Please design the front panel of a benchtop robot's base. It holds the controls, and the operator looks down on it from a chair. Datum: the base's front wall, mid-width, at bench level.

The wall is 421 mm wide, from z 17 to 115, with 4.5 mm holes for screws from inside at x ±138, z 64 and 96, and at x 0, z 32. Keep within 50 mm of the wall.

In one row: a 6 mm lamp at x -5; 16 mm switches at x 21, 114 and 162.5, the last an emergency stop on a 43 mm disc; a selector of 18.4 x 22 at x 51; a rocker of 13 x 19 at x 81.5. They reach up to 28 mm behind the panel, through openings in the wall at z 58 to 98. Two 9-way D-sub sockets, with screws 25 apart, go at x 71 and 136, z 40, protected from knocks. A hand may hit the stop with 100 N. 400 a year.

A face sloping towards the operator, a sunk socket bay and eight openings would take several sheet parts and welds. One ABS moulding, 410 mm wide and 43 deep, does it all, and 400 a year can carry a simple mould.

The face is upright to z 54 and then leans back 32 degrees, with the controls 42 mm up the slope. The sockets sit in a recess 12 mm deep. Five cored bosses take M4 inserts, so no screw shows in front.

Walls are 3 mm with 1 degree of draft, and 5 in the recess. The mould parts at the rim and needs no slides, because the control holes form where core and cavity shut on each other.

For the blow on the stop I count only a strip as wide as the disc, less its hole: 100 x 70 / 8 = 875 N mm over 40 mm³ is 22 MPa, about half of ABS's yield.

CAD program (build123d, mm):

```python
"""Nose."""

import math
from collections import namedtuple
from functools import cache
from build123d import *

UP = (0, 0, 1)
RIGHT = (1, 0, 0)
BACK = (0, 1, 0)
SIDES = (-1, 1)
Opening = namedtuple("Opening", "u v w h r")


def disc(u, v, d):
    return Opening(u, v, d, d, d / 2)


def between(u0, u1, v0, v1, r):
    return Opening((u0 + u1) / 2, (v0 + v1) / 2, u1 - u0, v1 - v0, r)


def moved(points, way, by):
    return [tuple(a + by * b for a, b in zip(p, way)) for p in points]


def spots(points, facing, lift=0):
    """Places on a face that looks along facing, lift above it."""
    return [Plane(p, z_dir=facing).location for p in moved(points, facing, lift)]


BASE_UNDER = 17
NOSE_W, NOSE_DEPTH, NOSE_TOP, NOSE_CREASE, NOSE_LEAN = 410, 43, 114, 54, 32
NOSE_CORNER_R, NOSE_EDGE_R, NOSE_CREASE_R, NOSE_WALL, NOSE_DRAFT = 18, 9, 14, 3, 1
NOSE_SOLE_R, NOSE_ROOT_R = 1.5, 0.8
RECESS, RECESS_DEPTH, RECESS_DRAFT = between(27, 178, 28, 51, 2), 12, 5
NOSE_BOSS_X, NOSE_BOSS_Z = 138, (64, 96)
NOSE_BOSSES = [(s * NOSE_BOSS_X, 0, z) for s in SIDES for z in NOSE_BOSS_Z] + [(0, 0, 32)]
BOSS_D, INSERT_D, INSERT_L = 9, 5, 6
SOCKET_X, SOCKET_Z = (71, 136), 40
DE9_SCREWS = 25
CONTROL_ROW = 42  # up the slope from the crease
CONTROL_X = {"lamp": -5, "purge": 21, "selector": 51, "rocker": 81.5, "start": 114, "stop": 162.5}
SWITCH_D, LAMP_D = 16, 6  # IEC 60947-5-1 for the 16 mm switches
SELECTOR_BODY, ROCKER_BODY = (18.4, 22, 28), (13, 19, 18)
CONTROL_HOLES = [
    disc(CONTROL_X["lamp"], 0, LAMP_D + 0.2),
    *[disc(CONTROL_X[name], 0, SWITCH_D + 0.2) for name in ("purge", "start", "stop")],
    Opening(CONTROL_X["selector"], 0, SELECTOR_BODY[0] + 0.2, SELECTOR_BODY[1] + 0.2, 0.3),
    Opening(CONTROL_X["rocker"], 0, ROCKER_BODY[0] + 0.2, ROCKER_BODY[1] + 0.2, 0.3),
]
SLOPE = Pos(0, -NOSE_DEPTH, NOSE_CREASE) * Rot(90 - NOSE_LEAN, 0, 0) * Pos(0, CONTROL_ROW, 0)


def dsub_openings(u, v, screws):
    return [Opening(u, v, screws - 5.8, 11.2, 1.5), *[disc(u + s * screws / 2, v, 3.2) for s in SIDES]]


def prism(sketch, axis, start, end, mode=Mode.ADD):
    """Extrudes a sketch along x (drawn in y, z), along y (in x, z) or along z (in x, y)."""
    plane, way = {"x": (Plane.YZ.offset(start), RIGHT), "y": (Plane.XZ.offset(-start), BACK), "z": (Plane.XY.offset(start), UP)}[axis]
    extrude(plane * sketch, amount=end - start, dir=way, mode=mode)


def outline(*corners):
    with BuildSketch() as sketch:
        Polygon(*corners, align=None)
    return sketch.sketch


def turned(*profile, mode=Mode.ADD):
    """Revolves corners (radius, z) about z."""
    revolve(Plane.XZ * outline(*profile), axis=Axis.Z, mode=mode)


def shapes(*openings):
    """Circles, slots and rounded rectangles."""
    with BuildSketch() as sketch:
        for u, v, w, h, r in openings:
            with Locations((u, v)):
                if w == h == 2 * r:
                    Circle(r)
                elif min(w, h) == 2 * r:
                    SlotOverall(max(w, h), 2 * r, rotation=0 if w > h else 90)
                else:
                    RectangleRounded(w, h, r)
    return sketch.sketch


def arch(width, bottom, top, radius):
    with BuildSketch() as sketch:
        with Locations((0, (bottom + top) / 2)):
            Rectangle(width, top - bottom)
        fillet(sketch.vertices().group_by(Axis.Y)[-1], radius)
    return sketch.sketch


@cache
def nose_body(wall):
    """The nose as one solid with its recess, or with wall the room inside it. y = 0 is its rim."""
    lean = math.radians(NOSE_LEAN)
    front, crease = wall - NOSE_DEPTH, NOSE_CREASE - wall * math.tan(lean / 2)
    rise = NOSE_TOP + 20 - crease
    with BuildSketch() as side_view:
        Polygon((30, 0), (30, crease + rise), (front + rise * math.tan(lean), crease + rise), (front, crease), (front, 0), align=None)
        fillet(side_view.vertices().group_by(Axis.X)[0].sort_by(Axis.Y)[-1], NOSE_CREASE_R - wall)
    rim = arch(NOSE_W - 2 * wall, BASE_UNDER + wall, NOSE_TOP - wall, NOSE_CORNER_R - wall)
    mouth = shapes(Opening(RECESS.u, RECESS.v, RECESS.w + 2 * wall, RECESS.h + 2 * wall, RECESS.r + wall))
    with BuildPart() as body:
        extrude(Plane.XZ * rim, amount=NOSE_DEPTH + 5)
        draft(body.faces().filter_by(Plane.XZ, reverse=True), Plane.XZ, NOSE_DRAFT)
        prism(side_view.sketch, "x", -NOSE_W, NOSE_W, Mode.INTERSECT)
        face = body.faces().filter_by(GeomType.PLANE).sort_by(SortBy.AREA)[-2]
        fillet(face.edges().sort_by(Axis.Z)[-1], NOSE_EDGE_R - wall)
        fillet(body.faces().sort_by(Axis.Z)[0].edges().sort_by(Axis.Y)[:-1], NOSE_SOLE_R)
        extrude(Plane.XZ.offset(NOSE_DEPTH) * mouth, amount=-RECESS_DEPTH - wall, taper=RECESS_DRAFT, mode=Mode.SUBTRACT)
        fillet([edge for edge in body.edges(Select.LAST) if edge.bounding_box().size.Y < 2], NOSE_ROOT_R)
    return body.part


def nose_room():
    """What the mould's core forms: the room less the five cored bosses."""
    taper = math.tan(math.radians(NOSE_DRAFT / 2)) * NOSE_DEPTH
    bore = INSERT_D / 2 - 0.2
    with BuildPart() as boss:
        turned((INSERT_D / 2, 0), (BOSS_D / 2, 0), (BOSS_D / 2 + taper, -NOSE_DEPTH), (bore - taper, -NOSE_DEPTH), (bore, -INSERT_L), (INSERT_D / 2, -INSERT_L))
    with BuildPart() as room:
        add(nose_body(NOSE_WALL))
        with Locations(*spots(NOSE_BOSSES, BACK)):
            add(boss.part, mode=Mode.SUBTRACT)
        fillet([edge for edge in room.edges(Select.NEW) if edge.center().Y < -INSERT_L and edge.length > 3 * BOSS_D], NOSE_ROOT_R)
    return room.part


SOCKET_OPENINGS = [hole for x in SOCKET_X for hole in dsub_openings(x, SOCKET_Z, DE9_SCREWS)]
RECESS_FLOOR = RECESS_DEPTH - NOSE_DEPTH

with BuildPart() as nose:
    add(nose_body(0))
    add(nose_room(), mode=Mode.SUBTRACT)
    extrude(SLOPE * shapes(*CONTROL_HOLES), amount=-NOSE_WALL, mode=Mode.SUBTRACT)
    prism(shapes(*SOCKET_OPENINGS), "y", RECESS_FLOOR, RECESS_FLOOR + NOSE_WALL, Mode.SUBTRACT)

result = nose.part
```
